This body holds the cylinder and guides three jaws amid coolant and chips; 600 yearly. Millimetres from robot face and axis, angles from +X.

Cover joint: z 17.5, 64 diameter, 45 bore; six M3 on 55 circle from 0°; 3 pin at radius 28, 135°. Robot: M5 bolts, 56 circle, 30/150/270°. Piston stops at z 37.8; 28.2/21.8 spring seats there. Stem 14, bush 16 x 15.

Jaws at 90/210/330°: 10 core, 14 over ribs, three 15° ribs a side, tips 1.4, z 43.4/48/52.6. Caps: radius 38, M2.5 at z 39, ±8. Plate: z 57, M2.5 at radius 10.8, 30/150/270°.

M8 switches: radius 32, 210/330°, stop z 39.8; bracket M2.5 at z 31, ±7.8. Slot switches: radius 29.3, 15/165°. Air: M5, z 23.7, 254° (opens, through the cover) and 286° (closes, above the piston); cover passages radius 26.8.

Loads: 6.5 bar; 255 N per jaw, 95 above middle rib; 1,100 N axial pull.

The body must be a pressure cylinder and a precise guide at once. I turn and mill it from 7075-T6 bar: a casting would still need the bore and all the guide grooves machined. Hard anodising lets steel jaws slide directly in the grooves, which have 0.015 mm of play a flank.

The stem's bush sits in a 20.6 mm hub that hangs from the cylinder roof, inside the spring, so guide and spring share the same height. The stem's seal groove lies below the bush.

A 48.4 mm groove under the roof gives the boring bar its run-out and lets in the closing air. Its passage leans inward by 6.5° to reach it. Between this groove and the M5 bolt holes the wall is 1.15 mm; at 6.5 bar the hoop stress is about 0.65 × 24.2 / 1.15 = 14 MPa. The bore opens with a 20° lead-in, 1.5 mm long, so that the seals enter uncut.

The model, in CadQuery:

```python
"""Housing."""

from math import cos, radians, sin, tan
import cadquery as cq

ARMS = (90, 210, 330)
SIDES = (30, 150, 270)
SENSOR_ARMS = ARMS[1:]
FRONT = SIDES[2]
TAP_DRILL = {2: 1.6, 2.5: 2.05, 3: 2.5, 4: 3.3, 5: 4.2, 6: 5.1}
CLEARANCE = {2: 2.2, 2.5: 2.9, 3: 3.4, 4: 4.3, 5: 5.3, 6: 6.6}
LEAD_IN, SEAL_LEAD_IN = 0.3, 20  # the chamfer of a seat, and the angle of one that a seal passes
BODY_D = 64
JOINT_Z = 17.5
FLUTE_FLAT, FLUTE_R = 30, 6.5
SENSOR_R = 32
SENSOR_HOLE, SENSOR_SEAL_D, SENSOR_SEAL_DEPTH = 8.4, 10.3, 2
SENSOR_STOP_Z, SENSOR_WINDOW = 39.8, 6.8  # the rim of the switch stops on a shoulder, 0.8 under the cam
BOLT_CIRCLE = 56
BASE_DOWELS = (45, 135)
C_SLOTS, C_SLOT_R, C_SLOT_D, C_SLOT_TOP = (15, 165), 29.3, 4.2, 39  # for 4 mm magnetic switches
C_SLOT_MOUTH, C_SLOT_MOUTH_TOP = 3, 32  # open as far as the set screw of the switch goes
COVER_SCREWS, COVER_SCREW_R = range(0, 360, 60), 27.5
COVER_THREAD, COVER_DRILL = 7.5, 9
DOWEL_ANGLE = BASE_DOWELS[1]
DOWEL_D = 3
DOWEL_DEPTH = 4.5
HEAD_D, HEAD_Z, TOP_Z, ARM_END = 79, 36.8, 57, 38
FLAT, FLAT_CHAMFER, CHAMFER_ANGLE = 29.4, 2, 30
LEDGE, LEDGE_Z, LEDGE_CHAMFER = 33.8, 42.4, 0.3
RECESS_W, RECESS_CHAMFER = 10.2, 0.4
POCKET_R, POCKET_D, POCKET_CHAMFER, POCKET_DEPTH = 18, 7.3, 0.15, 8  # for a pressure piece
PURGE_Z, PURGE_SINK = 46.2, 3.6
PURGE_THREAD = 7.8
PURGE_MOUTH = BOLT_CIRCLE / 2 - RECESS_W / 2
NAMEPLATE_X, NAMEPLATE_Y, NAMEPLATE_L, NAMEPLATE_W, NAMEPLATE_DEPTH = 15, -24.1, 20.5, 5.8, 0.3
BORE = 45
BORE_LEAD_IN = 1.5
ROOF_Z = 37.8
BORE_MOUTH = BORE + 2 * BORE_LEAD_IN * tan(radians(SEAL_LEAD_IN))  # wider than the rings of piston and cover
RELIEF_D, RELIEF_W = 48.4, 2  # a groove under the roof: the boring bar runs out in it, and air from port B comes in by it
BUSH_D = 16
BUSH_Z = 25
BUSH_LEAD_IN = 0.6
GUIDE_D, GUIDE_CHAMFER, STEM_HOLE, STEM_LAND = 20.6, 0.6, 14.2, 1.2
STEM_GROOVE_D, STEM_GROOVE_W = 17.1, 2.2
STEM_GROOVE_Z = BUSH_Z - STEM_LAND - STEM_GROOVE_W
GUIDE_Z = STEM_GROOVE_Z - STEM_LAND
PORT_A, PORT_B, PORT_Z = FRONT - 16, FRONT + 16, 23.7
PORT_FACE, PORT_FACE_D, PORT_SINK = 31.5, 9, 5.6
PORT_THREAD, PORT_DRILL = 5, 6.5  # M5
PASSAGE_R, PASSAGE_D = 26.8, 2.5
PASSAGE_LEAN, PASSAGE_DEPTH = 6.5, 21  # passage B leans inward, and ends in the groove under the roof
FLOOR_Z, CHAMBER_D = 40.3, 17
JAW_W = 10
RIB_H, RIB_FLANK, RIB_W, RIB_Z, RIB_PITCH = 2, 15, 1.4, 43.4, 4.6  # RIB_W is the thickness at the tip; the gaps take the grinding wheel
RIB_TIP = JAW_W / 2 + RIB_H
RIBS = [RIB_Z + k * RIB_PITCH for k in range(3)]
FLANK_PLAY, TIP_PLAY, CORE_PLAY = 0.015, 0.02, 0.5  # each jaw is ground to its measured guide, and stays with it
PLATE_SCREW_R = 10.8
PLATE_THREAD = 4.8
PLATE_DRILL = 6
CAP_SCREW_Y = 8
CAP_SCREW_Z = 39
CAP_THREAD = 8.3
CAP_DRILL = 9.5
BRACKET_SCREW_Y = 7.8
BRACKET_SCREW_Z = 31
BRACKET_THREAD = 4.8
BRACKET_DRILL = 5.8
OUTWARD = (True, False, False)


def polar(angle, r, z=0):
    """The point r from the axis at that angle."""
    a = radians(angle)
    return (r * cos(a), r * sin(a), z)


PASSAGE_START = polar(PORT_B, PASSAGE_R, JOINT_Z)
PASSAGE_WAY = polar(PORT_B, -sin(radians(PASSAGE_LEAN)), cos(radians(PASSAGE_LEAN)))


def radial(angle, r, z=0):
    """A workplane that faces away from the axis; its y points up."""
    return cq.Workplane(cq.Plane(polar(angle, r, z), polar(angle + 90, 1), polar(angle, 1)))


def level(z):
    return cq.Workplane("XY", origin=(0, 0, z))


def from_below(point):
    return cq.Workplane(cq.Plane(point, (1, 0, 0), (0, 0, -1)))


def rib_half(y, guide=False):
    """Half of a rib's thickness, or of its groove's width, so far from the middle of the jaw."""
    return RIB_W / 2 + guide * FLANK_PLAY + (RIB_TIP - y) * tan(radians(RIB_FLANK))


def ribbed_outline(bottom, top, guide=False):
    """The corners of the jaw's cross-section, or of its guide, which has play."""
    root, tip = JAW_W / 2 + guide * CORE_PLAY, RIB_TIP + guide * TIP_PLAY
    wide, narrow = rib_half(root, guide), rib_half(tip, guide)
    right = [(root, bottom)]
    for z in RIBS:
        right += [(root, z - wide), (tip, z - narrow), (tip, z + narrow), (root, z + wide)]
    right.append((root, top))
    return right + [(-y, z) for y, z in reversed(right)]


r, bore, stem, bush, guide = BODY_D / 2, BORE / 2, STEM_HOLE / 2, BUSH_D / 2, GUIDE_D / 2
groove, groove_top = STEM_GROOVE_D / 2, STEM_GROOVE_Z + STEM_GROOVE_W
steep = 1 / tan(radians(CHAMFER_ANGLE))
housing = (
    cq.Workplane("XZ")
    .polyline([
        (BORE_MOUTH / 2, JOINT_Z), (r, JOINT_Z), (r, HEAD_Z), (HEAD_D / 2, HEAD_Z), (HEAD_D / 2, TOP_Z), (CHAMBER_D / 2, TOP_Z),
        (CHAMBER_D / 2, FLOOR_Z), (bush + BUSH_LEAD_IN / steep, FLOOR_Z), (bush, FLOOR_Z - BUSH_LEAD_IN), (bush, BUSH_Z),
        (stem, BUSH_Z), (stem, groove_top), (groove, groove_top), (groove, STEM_GROOVE_Z), (stem, STEM_GROOVE_Z), (stem, GUIDE_Z),
        (guide - GUIDE_CHAMFER, GUIDE_Z), (guide, GUIDE_Z + GUIDE_CHAMFER), (guide, ROOF_Z),
        (RELIEF_D / 2, ROOF_Z), (RELIEF_D / 2, ROOF_Z - RELIEF_W), (bore, ROOF_Z - RELIEF_W), (bore, JOINT_Z + BORE_LEAD_IN),
    ])
    .close()
    .revolve(360, (0, 0, 0), (0, 1, 0))
)

# The flats and flutes under the arms, which run through cover and housing
for angle in ARMS:
    housing = housing.cut(
        radial(angle, FLUTE_FLAT, JOINT_Z).box(BODY_D / 2, HEAD_Z - JOINT_Z, BODY_D / 2 - FLUTE_FLAT + 1, centered=OUTWARD)
    )
housing = (
    housing.copyWorkplane(level(HEAD_Z))
    .pushPoints([polar(angle, SENSOR_R) for angle in ARMS])
    .hole(2 * FLUTE_R, HEAD_Z - JOINT_Z)
)
housing = (
    housing.copyWorkplane(level(C_SLOT_TOP))
    .pushPoints([polar(angle, C_SLOT_R) for angle in C_SLOTS])
    .hole(C_SLOT_D, C_SLOT_TOP - JOINT_Z)
)
for angle in C_SLOTS:
    housing = housing.cut(
        radial(angle, C_SLOT_R, JOINT_Z).box(C_SLOT_MOUTH, C_SLOT_MOUTH_TOP - JOINT_Z, C_SLOT_D, centered=OUTWARD)
    )

# The three sides: chamfer, flat and ledge, with the recess for the mounting bolt
flat = (
    cq.Workplane("XZ")
    .polyline([
        (FLAT - FLAT_CHAMFER, TOP_Z), (FLAT, TOP_Z - FLAT_CHAMFER * steep), (FLAT, LEDGE_Z), (LEDGE - LEDGE_CHAMFER, LEDGE_Z),
        (LEDGE, LEDGE_Z - LEDGE_CHAMFER * steep), (LEDGE, HEAD_Z), (HEAD_D, HEAD_Z), (HEAD_D, TOP_Z),
    ])
    .close()
    .extrude(HEAD_D / 2, both=True)
)
recess_x = BOLT_CIRCLE / 2 + RECESS_W / 2
recess = (
    cq.Workplane("XY", origin=(recess_x, 0, LEDGE_Z))
    .slot2D(2 * RECESS_W, RECESS_W)
    .extrude(TOP_Z - LEDGE_Z)
)
recess_edge = (
    cq.Workplane("XY", origin=(recess_x, 0, TOP_Z))
    .slot2D(2 * RECESS_W + 2 * RECESS_CHAMFER, RECESS_W + 2 * RECESS_CHAMFER)
    .extrude(-2 * RECESS_CHAMFER, taper=45)
)
for angle in SIDES:
    for tool in (flat, recess, recess_edge):
        housing = housing.cut(tool.rotate((0, 0, 0), (0, 0, 1), angle))
housing = (
    housing.copyWorkplane(level(LEDGE_Z))
    .pushPoints([polar(angle, BOLT_CIRCLE / 2) for angle in SIDES])
    .cskHole(CLEARANCE[5], CLEARANCE[5] + 2 * LEAD_IN, 90, LEDGE_Z - JOINT_Z)
)
housing = (
    housing.copyWorkplane(level(TOP_Z))
    .pushPoints([polar(angle, POCKET_R) for angle in SIDES])
    .cskHole(POCKET_D, POCKET_D + 2 * POCKET_CHAMFER, 90, POCKET_DEPTH)
)
housing = (
    housing.copyWorkplane(level(TOP_Z))
    .pushPoints([polar(angle, PLATE_SCREW_R) for angle in SIDES])
    .cboreHole(TAP_DRILL[2.5], 2.5, PLATE_THREAD, PLATE_DRILL)
)
housing = housing.cut(
    cq.Workplane("XY", origin=(NAMEPLATE_X, NAMEPLATE_Y, TOP_Z))
    .slot2D(NAMEPLATE_L, NAMEPLATE_W)
    .extrude(-NAMEPLATE_DEPTH)
)

# The three arms: end face, toothed guide and the threads of the cap
for angle in ARMS:
    housing = housing.cut(radial(angle, ARM_END, HEAD_Z).box(HEAD_D, TOP_Z, HEAD_D, centered=OUTWARD))
    housing = housing.cut(
        radial(angle, 0).polyline(ribbed_outline(FLOOR_Z, TOP_Z, guide=True)).close().extrude(ARM_END)
    )
    housing = (
        housing.copyWorkplane(radial(angle, ARM_END, CAP_SCREW_Z))
        .pushPoints([(-CAP_SCREW_Y, 0), (CAP_SCREW_Y, 0)])
        .cboreHole(TAP_DRILL[2.5], 2.5, CAP_THREAD, CAP_DRILL)
    )
for angle in SENSOR_ARMS:
    sensor = from_below(polar(angle, SENSOR_R, HEAD_Z))
    housing = housing.copyWorkplane(sensor).cboreHole(SENSOR_WINDOW, SENSOR_HOLE, SENSOR_STOP_Z - HEAD_Z, FLOOR_Z - HEAD_Z)
    housing = housing.copyWorkplane(sensor).hole(SENSOR_SEAL_D, SENSOR_SEAL_DEPTH)
    housing = (
        housing.copyWorkplane(radial(angle, FLUTE_FLAT, BRACKET_SCREW_Z))
        .pushPoints([(-BRACKET_SCREW_Y, 0), (BRACKET_SCREW_Y, 0)])
        .cboreHole(TAP_DRILL[2.5], 2.5, BRACKET_THREAD, BRACKET_DRILL)
    )

# Joint face
housing = (
    housing.copyWorkplane(from_below((0, 0, JOINT_Z)))
    .pushPoints([polar(angle, COVER_SCREW_R) for angle in COVER_SCREWS])
    .cboreHole(TAP_DRILL[3], 3, COVER_THREAD, COVER_DRILL)
)
housing = (
    housing.copyWorkplane(from_below(polar(DOWEL_ANGLE, BOLT_CIRCLE / 2, JOINT_Z)))
    .cskHole(DOWEL_D, DOWEL_D + 2 * LEAD_IN, 90, DOWEL_DEPTH)
)

# Air ports, their passages, and the purge port
for angle in (PORT_A, PORT_B):
    port = radial(angle, PORT_FACE, PORT_Z)
    housing = housing.cut(port.circle(PORT_FACE_D / 2).extrude(r - PORT_FACE))
    housing = housing.copyWorkplane(port).cskHole(5, PORT_SINK, 90, PORT_THREAD)
    housing = housing.copyWorkplane(port).hole(TAP_DRILL[5], PORT_DRILL)
housing = (
    housing.copyWorkplane(level(PORT_Z))
    .pushPoints([polar(PORT_A, PASSAGE_R)])
    .hole(PASSAGE_D, PORT_Z - JOINT_Z)
)
way = cq.Vector(*PASSAGE_WAY)
passage = cq.Workplane(cq.Plane(cq.Vector(*PASSAGE_START) - way, normal=way * -1))
housing = housing.copyWorkplane(passage).hole(PASSAGE_D, PASSAGE_DEPTH + 1)
purge = radial(FRONT, PURGE_MOUTH + 1, PURGE_Z)
housing = housing.copyWorkplane(purge).cskHole(3, PURGE_SINK + 2, 90, PURGE_THREAD + 1)
housing = housing.copyWorkplane(purge).hole(TAP_DRILL[3], PURGE_MOUTH + 1)

result = housing
```
